- Connects a servo's hollow output shaft to the potentiometer below it, so that the sensor follows the shaft without play.
- Datum: the shaft's lower end, z up into the shaft.
- Shaft: bore 4.4 mm to z 4.8, then a square socket of 2.5 mm, 2.5 deep. The part stays in the shaft.
- Sensor: a flat blade 1.2 mm thick and 3 mm wide, cut from a 3 mm round shaft, so its edges are rounded and its flats 2.75 mm wide. It is pushed in from below at assembly, ending at z 2.7.
- The sensor drags with 1.5 N mm at most. Its axis may stand slightly off the shaft's.
- Turns endlessly both ways at up to about 90 rpm, indoors, near grease.
- One a servo, 50,000 a year.

Taking up play calls for a spring grip, and an offset axis calls for some give. Two moulded acetal jaws do both.

- The pads stand 1.04 mm apart for a 1.2 mm blade, so each jaw bends 0.08 mm and presses with about 3 N. At the blade's edges that holds 2 × 3 × 1.37 = 8 N mm, five times the drag.
- The jaws are 0.7 mm thick and 4 mm long. The blade can slide along them, and they yield across it.
- The mouth is flared, so the blade finds its way in.
- Above the jaws a plug of 4.46 mm centres the part, 0.06 mm tight in the bore. A square key of 2.56 mm, 2.2 mm long, drives it, so the angle doesn't depend on friction.
- The mould parts through the axis and draws along the jaws, so the pads need no slide. The key is turned 45°, which puts two of its corners on the parting line.

The model, in FreeCAD:

```python
"""Sensor coupling. A plug with two springy jaws, whose tips are z = 0. The plug centres it in the shaft, and a square key drives it."""

import FreeCAD as App
import Part
from FreeCAD import Vector

LEAD_IN = 0.3
BREAK = 0.1
COUPLING_D, COUPLING_PRESS, PLUG_L = 4.4, 0.06, 0.8
JAW_L, JAW_T, JAW_R, JAW_GAP, JAW_NIP = 4, 0.7, 2.05, 1.3, 0.08
JAW_MOUTH_L, JAW_PAD_L = 1.3, 0.5
KEY_W, KEY_L, KEY_TURN = 2.5, 2.2, 45  # a square key, pressed into the shaft; two of its corners lie on the mould's parting
KEY_Z = JAW_L + PLUG_L
BLADE_T = 1.2

inner, pad, pad_end = JAW_GAP / 2, BLADE_T / 2 - JAW_NIP, JAW_MOUTH_L + JAW_PAD_L

points = [(pad + LEAD_IN, 0), (inner + JAW_T, 0), (inner + JAW_T, JAW_L), (inner, JAW_L), (inner, pad_end + LEAD_IN),
          (pad, pad_end), (pad, JAW_MOUTH_L)]
profile = Part.makePolygon([Vector(-JAW_R, y, z) for y, z in points + points[:1]])
jaw = Part.Face(profile).extrude(Vector(2 * JAW_R, 0, 0))
jaw = jaw.common(Part.makeCylinder(JAW_R, JAW_L))
other_jaw = jaw.mirror(Vector(0, 0, 0), Vector(0, 1, 0))

plug = Part.makeCylinder((COUPLING_D + COUPLING_PRESS) / 2, PLUG_L, Vector(0, 0, JAW_L))
plug = plug.makeChamfer(2 * BREAK, [e for e in plug.Edges if e.BoundBox.ZMin > JAW_L + PLUG_L / 2])

key_w = KEY_W + COUPLING_PRESS
key = Part.makeBox(key_w, key_w, KEY_L, Vector(-key_w / 2, -key_w / 2, KEY_Z))
key = key.makeChamfer(LEAD_IN, [e for e in key.Edges if e.BoundBox.ZMin > KEY_Z + KEY_L / 2])
key.rotate(Vector(0, 0, 0), Vector(0, 0, 1), KEY_TURN)

result = plug.multiFuse([jaw, other_jaw, key]).removeSplitter()
Part.show(result)
```
